- Fixed axle of an intermediate gear in the waist drive of a palletizing arm.
- Datum: the milled underside of the cast iron head; depths run upward into it.
- Hole: reamed to 20 mm, 144 deep, open only at the underside.
- The gear sits in a chamber between two bosses, from 90.85 to 121.15 deep. It turns on two 6004 ball bearings (bore 20), which are in place before the axle goes in.
- Load: 4.2 kN across the axle, always from the two gears beside it. The outer rings turn and the inner rings stand still.
- A reducer's flange is later screwed against the underside and covers more than half of the hole.
- The axle must come out again for a change of bearings. It runs in grease.
- 400 a year.

The axle enters blind, through bearings that are already in place, so only its last stretch may be tight. The first 129 mm to go in are ground to 19.98 and slide through the bearings and both bosses. The last 15 are ground to 20.04 and press into the iron. A short taper leads into the press seat. Inner rings that stand still under their load can bear the loose fit.

The gap between the bosses is 30.3 mm. Taken as a simple beam with the load in its middle, the axle bends with 4,200 × 30.3 / 4 / 785 = 41 MPa, which is little for tempered 42CrMo4.

It is turned from a sawn length, with 1.5 chamfers. Its lower end stays 0.2 inside the head's face, so the flange seats on the head and still keeps the axle in. An M10 thread in that end is for a puller, which sets the length of the press seat. With 0.04 of interference the iron grips with about 150 MPa. At a friction of 0.12 a seat of 50 mm, with 48 between chamfer and taper, would hold with π × 20 × 48 × 150 × 0.12 = 54 kN. An M10 screw of class 8.8 bears 34 kN, and one of class 12.9 bears 56, which leaves no reserve. So the seat is only 15 mm long, and the 13 mm of it that grip let go at π × 20 × 13 × 150 × 0.12 = 15 kN.

CAD program (CadQuery, mm):

```python
"""Idler axle."""

import cadquery as cq

NIP = 0.02
PITCH = 1.5  # M10
TAP_DRILL = 8.5
IDLER_BEARING_BORE = 20
IDLER_HOLE_DEPTH = 144
CHAMFER = 1.5
AXLE_TAP_SIZE, AXLE_TAP_DEPTH = 10, 18  # for a puller

seat_r = IDLER_BEARING_BORE / 2 + NIP
slide_r = (IDLER_BEARING_BORE - NIP) / 2

# slides through the bearings; its press seat is short, so that an M10 puller can draw it; the waist reducer's flange keeps it in
AXLE_PROFILE = [
    (0, 0.2),
    (seat_r - CHAMFER, 0.2),
    (seat_r, 0.2 + CHAMFER),
    (seat_r, 15),
    (slide_r, 15 + 0.8),  # a press seat begins with a taper
    (slide_r, IDLER_HOLE_DEPTH - CHAMFER),
    (slide_r - CHAMFER, IDLER_HOLE_DEPTH),
    (0, IDLER_HOLE_DEPTH),
]

drill_depth = AXLE_TAP_DEPTH + 3 * PITCH
AXLE_TAP = (
    cq.Workplane("XZ")
    .polyline([
        (0, 0),
        (AXLE_TAP_SIZE / 2, 0),
        (AXLE_TAP_SIZE / 2, AXLE_TAP_DEPTH),
        (TAP_DRILL / 2, AXLE_TAP_DEPTH),
        (TAP_DRILL / 2, drill_depth),
        (0, drill_depth + 0.3 * TAP_DRILL),
    ])
    .close()
    .revolve(360, (0, 0, 0), (0, 1, 0))
)

result = (
    cq.Workplane("XZ")
    .polyline(AXLE_PROFILE)
    .close()
    .revolve(360, (0, 0, 0), (0, 1, 0))
    .cut(AXLE_TAP)
)
```
